This light cover fills a notch in the right cheek of a small drone's nose and spreads the light of two white LEDs. Measured from the aircraft's centreline (x), its origin (y, forward) and the ground (z), the notch runs from x = 23 to 29. Its rear edge goes from y = 56 to 60 on top and from y = 62 to 63 underneath. At z = 33 the notch is 0.23 mm larger than this on each side, and it tapers to these lines 24 mm above and below. The cheek's skin is 1.1 mm thick. At y = 41 it is 31.8 mm from the centreline, with its ridge at z = 54.9 and its underside at z = 19.5, and it closes in a blunt round nose at y = 74. Two shells meet at z = 33 and close vertically round the cover. The LED board faces forward at y = 59.8, 6 mm wide about x = 26.1, from z = 24 to 41. We need 50,000 a year, for outdoor use.

The cover has to continue the cheek's surface, hide the LEDs as points and stay in place once the shells close. I mould it in diffusing polycarbonate, which takes knocks on the nose better than acrylic.

The visible part is a 6 mm wide strip of the cheek's own surface, wrapping from the top over the front to the underside. It is 2.25 mm thick, about twice the skin, so its edges stand deep in the notch.

A flange reaches outward behind the cheek's outer corner, from y = 65 forward. It starts 1.18 mm under the surface, so it slips behind the 1.1 mm skin with 0.08 mm to spare, and it is about 1.1 mm thick. The skin then stops the lens from falling out forward, without screws or adhesive.

Behind the flange the inside is cut clear from about z = 24 to 42.5, so nothing stands between the LED board and the strip. The skin falls toward the nose, and that limits the cut's height: with its top at z = 44.6 it would leave, near y = 65, only about 0.5 mm of the strip at its outer edge, x = 29, which is too thin to spread the light evenly or to take knocks. At 42.5 it clears the LED board, which ends at z = 41, by 1.5 mm and leaves the full 2.25 mm.

The part in CadQuery (millimetres):

```python
"""Right lens."""

import math
import cadquery as cq

WALL = 1.1
LEAN = 2.5
SEAM = 33  # the shells part here
UP, DOWN = 1, -1
HULL = [
    (-55, 20.5, 14.5, 17.3, 20.6, 9.5, 17, 13.5),
    (-44, 20.9, 15, 17.7, 21.8, 9.5, 17, 13.5),
    (-30, 21.5, 15.5, 18, 22.5, 9.5, 17, 13.5),
    (-12, 22, 15.5, 18.2, 22.7, 9.5, 17.5, 13.5),
    (11, 22, 15.5, 18.2, 22.7, 9.5, 17.5, 13.5),
    (19, 23, 15.5, 19, 22.7, 9.5, 18.5, 13.5),
    (27, 26.3, 15.5, 20.7, 22.7, 9.7, 22.5, 13.5),
    (35, 30.3, 15.7, 22.3, 22.4, 10, 27, 13.5),
    (41, 31.8, 15.7, 22.8, 21.9, 10, 28.3, 13.5),
]
NOSE_END = (33, 20, 1, 14, 2, 6)
TAIL_END = (-5.6, 14, 0.2, 2.2, 3, 3)
CROWN = 0.023  # rise of the middle, as a share of the height
LENS_IN, LENS_OUT, LENS_TOP, LENS_BOTTOM, LENS_THICK = 23, 29, (56, 60), (62, 63), 2.25  # nose lights; y where their edges end
LENS_FLANGE = 65  # y where their flange ends inside the cheek


def slope(degrees):
    return math.tan(math.radians(degrees))


def even(rows, count):
    """Rows at even steps, on curves that pass through the given ones and never overshoot them."""
    steps = [math.hypot((b[0] - a[0]) / 2, max(abs(v - u) for u, v in zip(a[1:], b[1:]))) for a, b in zip(rows, rows[1:])]
    rates = [[(v - u) / h for u, v in zip(a, b)] for a, b, h in zip(rows, rows[1:], steps)]
    slopes = [rates[0], *([2 * p * q / (p + q) if p * q > 0 else 0 for p, q in zip(a, b)] for a, b in zip(rates, rates[1:])), rates[-1]]
    out = []
    for i in range(count):
        s, k = i * sum(steps) / (count - 1), 0
        while k < len(steps) - 1 and s > steps[k]:
            s, k = s - steps[k], k + 1
        t, h = s / steps[k], steps[k]
        out.append([(1 + 2 * t) * (1 - t) ** 2 * a + t * (1 - t) ** 2 * h * p + t * t * (3 - 2 * t) * b + t * t * (t - 1) * h * q
                    for a, b, p, q in zip(rows[k], rows[k + 1], slopes[k], slopes[k + 1])])
    return out


def inner_rows(rows, inset):
    """The rows of the surface that lies inset under the skin."""
    out = []
    for k, (y, w, *halves) in enumerate(rows):
        before, after = rows[max(k - 1, 0)], rows[min(k + 1, len(rows) - 1)]
        across = inset * math.hypot(1, (after[1] - before[1]) / (after[0] - before[0]))
        row = [y, w - across]
        for shoulder, x, high in (halves[:3], halves[3:]):
            rise = math.atan2(high - shoulder, w - slope(LEAN) * shoulder - x)
            row += [shoulder - inset * math.tan(math.pi / 4 - rise / 2), x - across * math.tan(rise / 2), high - inset]
        out.append(row)
    return out


def round_end(row, end, inset):
    """Rows that close a body beyond its last row."""
    length, tip, lost, plan, *fullness = end
    out = []
    for t in (0.25, 0.45, 0.62, 0.75, 0.85, 0.92, 0.96, 0.985, 0.996):
        shut = 1 - math.sqrt(1 - t ** plan)
        narrower = lambda x: x * (1 - shut) + (tip - inset * (lost < 1)) * shut * (x / row[1]) ** 0.5
        new = [row[0] + (length - math.copysign(inset, length)) * t, narrower(row[1])]
        for (shoulder, x, high), power in zip((row[2:5], row[5:8]), fullness):
            f = 1 - lost * (1 - math.sqrt(1 - t ** power))
            new += [shoulder * f, narrower(x), high * f]
        out.append(new)
    return out


def arch(row, side):
    """The skin across y on one side of the seam: side wall, shoulder, slope, ridge and crown."""
    y, w = row[:2]
    shoulder, x, high = row[2:5] if side > 0 else row[5:8]
    at = lambda u, h: cq.Vector(u, y, SEAM + side * h)
    crown, ways = at(0, high * (1 + 2 * CROWN)), []
    for s in (1, -1):
        foot, a, b = at(s * w, 0), at(s * (w - slope(LEAN) * shoulder), shoulder), at(s * x, high)
        ways.append([(foot, a + (foot - a) * 0.2), (a + (foot - a) * 0.2, a, a + (b - a) * 0.35), (a + (b - a) * 0.35, b + (a - b) * 0.25),
                     (b + (a - b) * 0.25, b, b + (crown - b) * 0.08)])
    right, left = ways
    return [*right, (right[-1][-1], crown, left[-1][-1]), *(c[::-1] for c in left[::-1])]


def section(row):
    """The closed outline of both halves."""
    curves = arch(row, UP) + [c[::-1] for c in arch(row, DOWN)[::-1]]
    return cq.Wire.assembleEdges([cq.Edge.makeBezier(list(c)) if len(c) > 2 else cq.Edge.makeLine(*c) for c in curves])


def hull(inset):
    """The back, waist and cheeks on both sides of the seam."""
    rows = inner_rows(HULL, inset)
    rows = round_end(rows[0], TAIL_END, inset)[::-1] + rows + round_end(rows[-1], NOSE_END, inset)
    return cq.Workplane(obj=cq.Solid.makeLoft([section(row) for row in even(rows, 44)]))


def lens_band(side):
    inner, outer = LENS_TOP if side > 0 else LENS_BOTTOM
    return (
        cq.Workplane("XY", origin=(0, 0, SEAM - side * 0.3))
        .polyline([(LENS_IN, inner), (LENS_OUT, outer), (LENS_OUT, 80), (LENS_IN, 80)])
        .close()
        .extrude(side * 24.3)
    )


def lens_blank():
    """A strip of the cheek's skin, and a flange that lies behind the cheek's outer corner."""
    strip = hull(0).intersect(lens_band(UP).union(lens_band(DOWN)))
    flange = (
        cq.Workplane("YZ", origin=(LENS_IN + 3, (LENS_FLANGE + 80) / 2, SEAM))
        .rect(80 - LENS_FLANGE, 30)
        .extrude(36 - (LENS_IN + 3), taper=1)
    )
    return strip.union(hull(WALL + 0.08).intersect(flange))


def lens_hollow():
    """The room behind strip and flange. The cut's top clears the LED board, and leaves the strip's upper outer edge whole."""
    y0, y1 = 50 - 0.1, LENS_FLANGE + 0.3 + 0.1
    z0, z1 = SEAM - 9.2 - 0.1, SEAM + 9.5 + 0.1
    room = (
        cq.Workplane("YZ", origin=(LENS_IN - 1, (y0 + y1) / 2, (z0 + z1) / 2))
        .placeSketch(cq.Sketch().rect(y1 - y0, z1 - z0).vertices().fillet(1.1))
        .extrude(36 - (LENS_IN - 1), taper=1)
    )
    return hull(LENS_THICK).union(room)


result = lens_blank().cut(lens_hollow())
```
